- Job: the gripping face of the middle link of a robot's ring finger, over its tendons.
- Datum: the middle joint's axis; z runs to the end joint at 33 mm, depth counts from the link's mid-plane.
- Steel frame to fix it to: rails 13.8 mm apart over their outer faces and 2.5 mm deep, with tendons between them down to 4 mm. From z = 26.4 mm on the rails are only 1.5 mm deep, to let the fingertip's lip in. Diamond bosses, 5.8 x 8.8 mm, stand out at z = 16.5.
- Middle joint: caps 11.5 mm across; bends 105° toward the pad of the link before.
- End joint: a smooth barrel, 7.4 mm across, between ears of 10 mm. It bends 80°, and the fingertip's lip, 7.1 mm from the axis, then swings in against this pad.
- A finger bears 22 N from a handle, which mostly lies here.
- Wet, and wiped clean. 5,000 a year.

Most of a handle's load lands on this link, so the pad keeps its full depth of 8.4 mm over the middle. The tendons' channel takes 4.1 mm of that, and 4.3 mm of silicone, Shore A 30, stay under the handle.

The two ends differ. Toward the middle joint a flat facet falls away to 5.6 mm, to let the joint close, and a round notch 1.5 mm deep makes way for its barrel. The pad of the link before ends 5 mm short of the axis, with a facet like this one. The two meet at about 88°; over the last 17° they press into each other by about 2 mm in all, and the silicone has to give.

Toward the end joint the pad stops 3.8 mm short of the axis and is only 5 mm deep there. The fingertip's lip reaches 7.1 mm, so it presses into this end as the joint closes, and the silicone gives. That end also has a wall 1.1 mm thick, which closes the link except for slots for the rails and a tendon. The room for barrel and ears thins it to 0.8 mm at the mid-plane, and to about 0.1 mm right beside the rails' slots.

It is pressed in a two-plate mould, whose core forms the channel and the side openings, and then bonded to the frame.

CAD program (CadQuery, mm):

```python
"""Ring middle pad."""

import math
import cadquery as cq

DRAFT = 1
END_LEAN = 3
LENGTH = 33  # of the ring finger's middle link
HALF = 9  # half a finger's width
PAD_DEPTH = 8.4
PAD_END, PAD_BEVEL = 5.6, 5  # depth to which the facet falls at the middle joint (the other end is 0.6 shallower); length over which the loft slopes at each end
PAD_FACET, PAD_NOTCH = 7.5, (7, 1.5)  # length of the flat facets at a middle joint; diameter and depth of the notch over its barrel
DIP_GAP = 3.8
PAD_SLIT = 1.6
DIAMOND = (2.9, 4.4)
PIP_BARREL, DIP_BARREL, DIP_WAIST = 11.5, 10, 7.4  # across ears and caps, and across the end joint's smooth middle
EAR_IN = 4.2
EAR_CONE = 6.4
RAIL_IN, RAIL_OUT, RAIL_DEEP = 5.2, 6.9, 2.5  # side rails of a link
AIR = 0.4  # between a cover and what turns in it
CHANNEL_DEEP = 4.1


def tan(degrees):
    return math.tan(math.radians(degrees))


def mix(a, b, t):
    return [u + (v - u) * t for u, v in zip(a, b)]


def blend(rows, at, keys):
    """The row at a place on a smooth curve through rows, which never overshoots them."""
    at = min(max(at, keys[0]), keys[-1])
    rates = [[(v - u) / (q - p) for u, v in zip(a, b)] for a, b, p, q in zip(rows, rows[1:], keys, keys[1:])]
    slopes = [rates[0], *([2 * p * q / (p + q) if p * q > 0 else 0 for p, q in zip(a, b)] for a, b in zip(rates, rates[1:])), rates[-1]]
    k = max(i for i in range(len(rates)) if keys[i] <= at)
    h = keys[k + 1] - keys[k]
    t = (at - keys[k]) / h
    return [(1 + 2 * t) * (1 - t) ** 2 * a + t * (1 - t) ** 2 * h * p + t * t * (3 - 2 * t) * b + t * t * (t - 1) * h * q
            for a, b, p, q in zip(rows[k], rows[k + 1], slopes[k], slopes[k + 1])]


def even(rows, count):
    """Rows at even steps along the outline."""
    run = [0]
    for a, b in zip(rows, rows[1:]):
        run.append(run[-1] + math.dist(a, b))
    return [blend(rows, run[-1] * k / (count - 1), run) for k in range(count)]


def across(outline):
    """An outline of (y, z), extruded across the whole finger."""
    return cq.Workplane("YZ", origin=(-2 * HALF, 0, 0)).polyline(outline).close().extrude(4 * HALF)


def slab(half, start, end, deep, middle=0.0, draft=DRAFT):
    """A rectangle in x and z, drafted away from the parting at y = 0."""
    return (
        cq.Workplane("XZ")
        .center(middle, (start + end) / 2)
        .rect(2 * half, end - start)
        .extrude(deep, taper=draft)
        .mirror("XZ", union=True)
    )


def half_body(rows):
    """The palm's half of a digit, lofted through full arches that leave the seam with draft."""
    arches = []
    for z, w, depth in even(rows, 10):
        d = -depth
        shoulder = w - depth * tan(2 * DRAFT)
        arch = (
            cq.Workplane("XY", origin=(0, 0, z))
            .bezier([(w, 0), (shoulder, 0.88 * d), (0.75 * w, 1.16 * d), (-0.75 * w, 1.16 * d), (-shoulder, 0.88 * d), (-w, 0)])
            .close()
        )
        arches.append(arch.val())
    return cq.Workplane(obj=cq.Solid.makeLoft(arches))


def between(start, end):
    """What lies between two ends that lean in from the seam."""
    far = 17
    lean = tan(END_LEAN)
    return across([(1, start - lean), (-far, start + far * lean), (-far, end - far * lean), (1, end + lean)])


def waist_room(z, waist):
    """Room round an end joint's barrel."""
    half = [(EAR_IN - AIR, waist), (EAR_CONE - AIR, DIP_BARREL / 2 + AIR), (2 * HALF, DIP_BARREL / 2 + AIR), (2 * HALF, 0)]
    profile = [(-x, r) for x, r in half[::-1]] + half
    return cq.Workplane("XY", origin=(0, 0, z)).polyline(profile).close().revolve(360, (0, 0), (1, 0))


def windows(d, start):
    return (
        cq.Workplane("YZ", origin=(start, 0, 0))
        .circle(d / 2)
        .extrude(2 * HALF - start)
        .mirror("YZ", union=True)
    )


def diamond_windows(z):
    start = RAIL_OUT - 0.5
    deep, long = (half * (1 + AIR / 2 / DIAMOND[0]) for half in DIAMOND)
    return (
        cq.Workplane("YZ", origin=(start, 0, 0))
        .polyline([(deep, z), (0, z + long), (-deep, z), (0, z - long)])
        .close()
        .extrude(2 * HALF - start)
        .edges("|X")
        .fillet(1.3)
        .mirror("YZ", union=True)
    )


def facet(end):
    """What a flat bevel takes off a pad's end; it shows as an arch."""
    rim = [mix((-PAD_END, end), (-PAD_DEPTH, end + PAD_FACET), t) for t in (-0.2, 1.2)]
    return across([tuple(rim[0]), tuple(rim[1]), (rim[1][0], rim[0][1])])


start, end, wall = 5.4, LENGTH - DIP_GAP, LENGTH - DIP_GAP - 1.1
rows = [
    (start, HALF - 0.3, PAD_DEPTH - 1),
    (start + PAD_BEVEL, HALF - 0.1, PAD_DEPTH),
    (end - PAD_BEVEL, HALF - 0.1, PAD_DEPTH),
    (end, HALF - 0.3, PAD_END - 0.6),
]

# the room that the mould's core forms
room = (
    slab(RAIL_OUT + 0.1, 0, wall, RAIL_DEEP)
    .union(slab(RAIL_IN + 0.2, 1, wall, CHANNEL_DEEP, draft=4))
    .union(windows(PIP_BARREL + 2 * AIR, EAR_IN - AIR))
    .union(waist_room(LENGTH, DIP_WAIST / 2 + AIR))
)
for x in (RAIL_OUT - 0.9, 0.9 - RAIL_OUT, -PAD_SLIT / 2):  # the end wall closes the link, but for rails and tendon
    room = room.union(slab(1, wall - 1, LENGTH, RAIL_DEEP, middle=x))

slit = (
    cq.Workplane("XZ", origin=(0, 1, 0))
    .center(0, start)
    .slot2D(4 + PAD_SLIT, PAD_SLIT, 90)
    .extrude(2 * PAD_DEPTH)
)
notch = (
    cq.Workplane("XZ")
    .center(0, start + PAD_NOTCH[1] - PAD_NOTCH[0] / 2)
    .circle(PAD_NOTCH[0] / 2)
    .extrude(2 * PAD_DEPTH)
)
room = room.union(diamond_windows(LENGTH / 2)).union(slit).union(notch)

# the root leans, as the mould's core comes out there; so does the far end, where the core goes through
result = (
    half_body(rows)
    .intersect(between(start + 0.05, end - 0.05))
    .cut(facet(start))
    .cut(room)
)
```
